Top of a spraying drone's frame; its batteries lift out through it. Datum: frame centre, y aft, mm. All points x/y repeat at −x.

1. M4 screws into the arm seats: 64.1/−134.5, 76.5/−120.1, 85.2/−152.8, 97.7/−138.5, 64.1/134.5, 76.5/120.1, 76.1/145, 88.6/130.6.
2. M4 into the side walls: 87/±90, 87/±30. Into posts: 73/−60, 73/76, 36/±149. Into hangers below: 17/−155, 0/−167.
3. Strapped batteries, 133 wide, pass from y = −100 to 100; their plugs, 47 wide, reach y = −141. The packs are soft. Their tray, 130 wide, lifts out too and reaches y = ±103.5. Rubber trim 1 mm thick lines the opening's sides from y = −47 to 63.
4. A 36 mm satellite receiver sits at 0/125. Its lead drops at 0/157 through a bush for a 14 mm hole.
5. Room: x ±106, y −180 to 177, corners cut by sides facing 41° from x, 177 from centre.
6. The arms load each side with 1 kN along y.
7. Damp; 400 a year.

A flat part with many holes and one large opening suits laser cutting, and needs no tool at 400 a year. It is 2 mm 7075-T6, anodised.

The battery opening is 144 mm wide, 5.5 mm clear of the straps on each side, or 4.5 mm where the trim lines it, and narrows toward the front round the plugs. What remains beside it is a strip 30 mm wide. At a 4.5 mm screw hole its section is 25.5 × 2 = 51 mm², so 1 kN gives about 20 MPa. In flight this load presses the strip, which could buckle between the side walls' screws, 60 mm apart. With I = 30 × 2³/12 = 20 mm⁴ and E = 71.7 GPa it bears π²EI/60² = 3.9 kN there.

The posts at x = 73 lie so close to the opening that their holes would break into its edge at x = 72. A round ear of 7 mm radius at each one carries the metal inward to x = 68.5. There the strapped width of 133 mm has only 2 mm of room on each side. The trim doesn't cover the ears, and sharp laser-cut edges there could cut a soft pack, so the opening's edges are rounded by 0.5 mm on both faces before anodising. The ears' roots have 3 mm radii, so that the rounding runs on past them without a break.

The outline follows the cut corners, with 8 mm radii, and stays 4 mm or more inside the given room. The rear stays solid under the satellite receiver.

The model, in CadQuery:

```python
"""Upper plate."""

import math
import cadquery as cq

ROTOR_XY = 481  # 1360 between opposite rotors
ARM_ANGLE, ARM_REACH = 41, 460  # from the x axis; from the fold to the rotor
BODY_FACETS = (-90, -ARM_ANGLE, 0, ARM_ANGLE, 90)
HATCH_POSTS = [(s * 73, y) for y in (-60, 76) for s in (1, -1)]
PLATE_T = 2
PLATE_SIDES = (175, 172, 102, 172, 172)
BAY, BAY_EAR = [(44, -142), (72, -108), (72, 106)], (68.5, 7)  # an ear round each hatch post: its edge, half its length
EAR_ROOT_R, BAY_EDGE_R = 3, 0.5  # the bay's edges are rounded on both faces, so that they can't cut a soft pack
CANOPY_POSTS = [(s * 36, y) for y in (-149, 149) for s in (1, -1)]
POSTS = HATCH_POSTS + CANOPY_POSTS
WALL_SCREW_X, WALL_TOP_Y = 87, (-90, -30, 30, 90)
SOCKET_POSTS = [(17, -155), (0, -167), (-17, -155)]
GNSS_LEAD_Y = 157
SEAT_TOP_SCREWS = [(x, y) for x in (-82, -54) for y in (-12, 7)]
SEAT_FOOT_SCREWS = [(x, y) for x in (-82, -66) for y in (-12, 7)]
LEAD_SLEEVE = (14, 11, 12)  # rubber lining of the leads' holes: hole, bore, length
CLEAR = {3: 3.4, 4: 4.5, 5: 5.5, 6: 6.6}


def sin(a):
    return math.sin(math.radians(a))


def cos(a):
    return math.cos(math.radians(a))


def left_and_right(half):
    return half + [(-x, y) for x, y in half[::-1]]


def corners(facets, distances):
    """The corners between successive sides that face these ways, at these distances from the origin."""
    sides = list(zip(facets, distances))
    return [((p * sin(b) - q * sin(a)) / sin(b - a), (q * cos(a) - p * cos(b)) / sin(b - a)) for (a, p), (b, q) in zip(sides, sides[1:])]


def prism(points, radius):
    """A plate with rounded corners."""
    return cq.Workplane("XY").polyline(points).close().extrude(PLATE_T).edges("|Z").fillet(radius)


def seat_screw(side, end, x, y):
    """A point of an arm's own frame, seen on the plate: side 1 is left, end -1 is front."""
    u = x - ARM_REACH
    return (
        side * (ROTOR_XY + u * cos(ARM_ANGLE) + y * sin(ARM_ANGLE)),
        end * (ROTOR_XY + u * sin(ARM_ANGLE) - y * cos(ARM_ANGLE)),
    )


wall_screws = [(s * WALL_SCREW_X, y) for s in (1, -1) for y in WALL_TOP_Y]

# Where the arm seats' screws pass the plate
seat_screws = [
    seat_screw(side, end, x, y)
    for side in (1, -1)
    for end, screws in ((-1, SEAT_TOP_SCREWS), (1, SEAT_FOOT_SCREWS))
    for x, y in screws
]

ears = (
    cq.Workplane("XY")
    .pushPoints([(sum(BAY_EAR), y) for x, y in HATCH_POSTS if x > 0])
    .circle(BAY_EAR[1])
    .extrude(PLATE_T)
)

plate = (
    prism(left_and_right(corners(BODY_FACETS, PLATE_SIDES)), 8)
    .cut(prism(left_and_right(BAY), 3))
    .union(ears)
    .union(ears.mirror("YZ"))
)

# The roots of the ears
plate = (
    plate.edges("|Z")
    .filter(
        lambda e: abs(abs(e.Center().x) - BAY[-1][0]) < 1e-3
        and any(abs(e.Center().y - y) < BAY_EAR[1] for _, y in HATCH_POSTS)
    )
    .fillet(EAR_ROOT_R)
)

# The bay's rim, on each face
plate = (
    plate.faces("|Z")
    .edges(cq.selectors.BoxSelector((-80, -145, -1), (80, 110, PLATE_T + 1)))
    .fillet(BAY_EDGE_R)
)

plate = (
    plate.pushPoints(POSTS + SOCKET_POSTS + seat_screws + wall_screws)
    .circle(CLEAR[4] / 2)
    .cutThruAll()
    .pushPoints([(0, GNSS_LEAD_Y)])
    .circle(LEAD_SLEEVE[0] / 2)
    .cutThruAll()
)

result = plate
```
